A cleaning robot sucks used water into this tank. The datum is the centre line where the bulkhead's rear face meets the shelf: sideways (plus is left), back, up.

- Hold about 25 litres below an inlet in the rear wall at 0, 245 up, for a 40 mm spigot.
- Fit between shelf lips 582 mm apart. Behind, the cover leaves about 269 mm back at the middle and 193 at 246 to the side. The lid is 326 up, and caps need 20 below it. At the middle the lid's latch hook swings down to 290 up, 160 to 191 back.
- Top openings in rubber seals: 140 mm necks at (115, 117) and (−100, 116), and a 16 mm level switch at (−215, 58).
- Floor: a 40 mm air pipe at (140, 143) and a 30 mm drain spigot at (−205, 83). No water may stay on the floor after draining through the spigot, which reaches 6 mm inside. The shelf has a 90 mm hole round the drain and a 62 mm one round the pipe.
- Each seal needs a hole 8 mm over its spigot and a 5 mm wall.
- Suction up to 0.1 bar; detergent and grit.
- 400 a year.

This is a large hollow body with no seam allowed. Rotational moulding makes it in one piece from a cheap tool, and HDPE stands detergent. The wall is 5 mm, which the seals need. All openings are routed after moulding, so the tool stays simple.

The tank is 574 mm wide, 228 mm deep and 285 mm high. A rotational moulding of this width varies by about 1%, or 6 mm, so if it were drawn 580 mm wide, to fill the room between the lips, a large one would not go in. At 574 mm a large one still has 1 mm a side. In height the same 1% is 3 mm. At 287 mm a tall one would touch the latch hook; at 285 mm it clears the hook by 2 mm. The clamps that hold the tank down must reach a top that lies 282 to 288 mm up, which is asked of their designer. The tank's rear corners have a 150 mm radius, because square ones would hit the rounded cover. Inside, the plan is about 0.1126 m², so the 220 mm below the inlet would hold 24.8 litres over a level floor.

Suction pulls hardest on the flat front wall. Two upright grooves, about 14 mm deep and 100 mm wide, stiffen it. Whether they are enough at 0.1 bar is to be tested.

The drain's spigot would stand above a flat floor and hold water back. It therefore sits in a round sump 8 mm deep, and its tip ends below the floor. Only a little water stays in the sump. Puddles would stay on a level floor, which the brief forbids, so the floor falls to the sump by 1° from all sides, about 8 mm from the far end. A floor tilted one way would still hold water between the sump and the near end. On average the floor rises by 3.3 mm, which takes 0.4 litres and leaves about 24.4 litres below the inlet. The shelf is flat, so its designer is asked for packing on it, clear of its holes, that rises by the same 1° from nothing at the drain's hole to 8 mm at the far end. The air pipe's seal lies on the slope, which is less than 1 mm across it.

Edges are rounded by 14 mm at the top and 20 mm at the bottom, which moulds evenly and rinses clean. The rising floor cuts into the lower rounding, but the corner that this leaves is nowhere sharper than about 120°.

CAD program (CadQuery, mm):

```python
"""Dirty tank. x points left, y back and z up; the brief's datum lies at (0, 132, 303)."""

import math
import cadquery as cq


def outline(corners):
    """A closed wire from corners (u, v) or (u, v, radius)."""
    face = cq.Face.makeFromWires(cq.Wire.makePolygon([cq.Vector(*c[:2]) for c in corners], close=True))
    for u, v, *radius in corners:
        if radius and radius[0]:
            face = face.fillet2D(radius[0], [min(face.Vertices(), key=lambda p: math.hypot(p.X - u, p.Y - v))])
    return face.outerWire()


UP = (0, 0, 1)
LEFT, BACK = (1, 0, 0), (0, 1, 0)


def bore(at, way, d, depth, start=0):
    """A tool for a hole at a place, from start to depth; way points out of the tank."""
    plane = cq.Plane(origin=at, xDir=LEFT, normal=way)
    return cq.Workplane(plane).workplane(offset=-start).circle(d / 2).extrude(start - depth)


SHEET = 4
REAR_Y = 128
REAR_Z = 303
DUCT_D = 40
FAN_AT = (140, 275)
DIRTY_DRAIN, SUMP = (-205, 215), (42, 30, 8)  # the sump's radii and depth
FALL = math.tan(math.radians(1))  # of the floor, from all sides to the sump
PIPE_Z = REAR_Z + FALL * (math.dist(FAN_AT, DIRTY_DRAIN) - SUMP[0])  # underside of the floor at the air pipe
TANK_TOP = 588  # a moulding 1% too tall still clears the latch hook
TANK_HALF = 287  # and one 1% too wide still goes between the shelf's lips
TANK_WALL, TANK_EDGE, FLOOR_EDGE = 5, 14, 20
DIRTY_Y = (REAR_Y + SHEET + 1.5, 362)
DIRTY_CORNER = 150
HATCH_D, LEVEL_AT = 140, (-215, 190)
HATCH_AT, BASKET_AT = (115, 249), (-100, 248)  # the dirty tank's two necks: over the float that shuts the air pipe when the tank is full, and the one that a hand cleans it through
INLET_Z = 548
RIBS, RIB = (-100, 100), (45, 16)  # in the dirty tank's front wall, against the vacuum: places, half width and depth before rounding
SEAL_WALL = 4
DOWN = (0, 0, -1)
DIRTY_FITTINGS = [((*HATCH_AT, TANK_TOP), UP, HATCH_D), ((*BASKET_AT, TANK_TOP), UP, HATCH_D), ((*LEVEL_AT, TANK_TOP), UP, 16),
                  ((*FAN_AT, PIPE_Z), DOWN, DUCT_D), ((*DIRTY_DRAIN, REAR_Z - SUMP[2]), DOWN, 30), ((0, DIRTY_Y[1], INLET_Z), BACK, 40)]
DIRTY_OPENINGS = [(at, way, d + 2 * SEAL_WALL) for at, way, d in DIRTY_FITTINGS]


def tank_body(xs, ys, zs, depth, back_corner=22, ribs=()):
    (x0, x1), (y0, y1) = xs, ys
    front = [corner for x in ribs for corner in ((x - RIB[0], y0, 40), (x, y0 + RIB[1], 30), (x + RIB[0], y0, 40))]
    plan = outline([(x0, y0, 22), *front, (x1, y0, 22), (x1, y1, back_corner), (x0, y1, back_corner)])
    if depth:
        plan = plan.offset2D(-depth)[0]
    return (
        cq.Workplane("XY", origin=(0, 0, zs[0] + depth))
        .placeSketch(cq.Sketch().face(plan))
        .extrude(zs[1] - zs[0] - 2 * depth)
        .faces(">Z").edges().fillet(TANK_EDGE - depth)
        .faces("<Z").edges().fillet(FLOOR_EDGE - depth)
    )


def dirty_body(depth):
    """24.4 litres up to the inlet. The floor falls to a sump, in which the drain's spigot ends below the floor."""
    mouth, foot, deep = SUMP
    inset = depth * math.tan(math.atan2(deep, mouth - foot) / 2)
    drain = (*DIRTY_DRAIN, REAR_Z + depth)
    # All that lies above the sump and the sloping floor, as (radius, z) about the drain; it reaches past the tank's far end and top
    dish = outline([(0, -deep), (foot - inset, -deep, 10 - depth), (mouth - inset, 0, 5 + depth), (600, FALL * (600 - mouth + inset)), (600, 400), (0, 400)])
    above = (
        cq.Workplane("XZ", origin=drain)
        .placeSketch(cq.Sketch().face(dish))
        .revolve(360, (0, 0, 0), (0, 1, 0))
    )
    return (
        tank_body((-TANK_HALF, TANK_HALF), DIRTY_Y, (REAR_Z, TANK_TOP), depth, DIRTY_CORNER, RIBS)
        .union(cq.Workplane("XY", origin=drain).cylinder(3 * deep, mouth + 8))  # the dish cuts the sump from this
        .intersect(above)
    )


outside, inside = dirty_body(0), dirty_body(TANK_WALL)
result = outside.cut(inside)
for at, way, d in DIRTY_OPENINGS:
    result = result.cut(bore(at, way, d, TANK_WALL + 1.5, -1))
```
